In a small robot claw, a link joins each end of a crank to a sliding jaw. 4,000 links are needed a year.

- Pivots 27 mm apart, each a brass shoulder of 4 mm diameter.
- The link lies between a flat face and the pivot's 5.6 mm head, 2.3 mm above it. It must turn freely there.
- Pull up to 90 N along the line of the pivots, with the claw closed.
- In that position the pivots' line passes 8.8 mm from the crank's axis, where a screw head of 5.6 mm diameter stands in the link's plane.
- Swings, never full turns. Indoors, dry.

The gap sets the thickness: 2 mm, with 0.15 mm free above and below. The holes are 4.2 mm for the 4 mm shoulders.

I make the link 9 mm wide with round ends, so 2.4 mm of wall stands each side of a hole. At 90 N that wall sees about 10 MPa, and the hole, less its chamfer, bears on the brass with 13 MPa. Moulded glass-filled PA6 takes both without a bush.

A straight link would pass the screw head by 1.5 mm. I bow it 5.5 mm away from the screw for more room. The price is bending: 90 N × 5.5 mm on a 9 × 2 mm section adds 18 MPa, for about 23 MPa in all, which the material can afford.

The upper edges have a 0.3 mm chamfer.

CAD program (OpenSCAD, mm):

```openscad
// Link. From the crank's pivot at the origin to the jaw's on +x, bowed round the crank's screw.

$fn = 96;

LEAD_IN = 0.3;
LINK_L = 27;
LINK_W = 9;
LINK_T = 2;
LINK_BOW = 5.5;
RIVET_SHOULDER = 4;

eps = 0.01;
bow_r = (pow(LINK_L / 2, 2) + pow(LINK_BOW, 2)) / (2 * LINK_BOW);
bow_a = asin(LINK_L / 2 / bow_r);  // half the arc's angle

module link_end() {
    hull() {
        cylinder(h = LINK_T - LEAD_IN, r = LINK_W / 2);
        cylinder(h = LINK_T, r = LINK_W / 2 - LEAD_IN);
    }
}

module link_section() {
    polygon([
        [-LINK_W / 2, 0],
        [LINK_W / 2, 0],
        [LINK_W / 2, LINK_T - LEAD_IN],
        [LINK_W / 2 - LEAD_IN, LINK_T],
        [-LINK_W / 2 + LEAD_IN, LINK_T],
        [-LINK_W / 2, LINK_T - LEAD_IN]
    ]);
}

module bowed_bar() {
    translate([LINK_L / 2, bow_r - LINK_BOW, 0]) {
        rotate([0, 0, -90 - bow_a])
            rotate_extrude(angle = 2 * bow_a, $fn = 360)
                translate([bow_r, 0])
                    link_section();
        for (a = [-bow_a, bow_a])
            rotate([0, 0, -90 + a])
                translate([bow_r, 0, 0])
                    link_end();
    }
}

module rivet_hole() {
    r = RIVET_SHOULDER / 2 + 0.1;
    translate([0, 0, -eps])
        cylinder(h = LINK_T + 2 * eps, r = r);
    translate([0, 0, LINK_T - LEAD_IN])
        cylinder(h = LEAD_IN + eps, r1 = r, r2 = r + LEAD_IN + eps);
}

difference() {
    bowed_bar();
    for (x = [0, LINK_L])
        translate([x, 0, 0])
            rivet_hole();
}
```
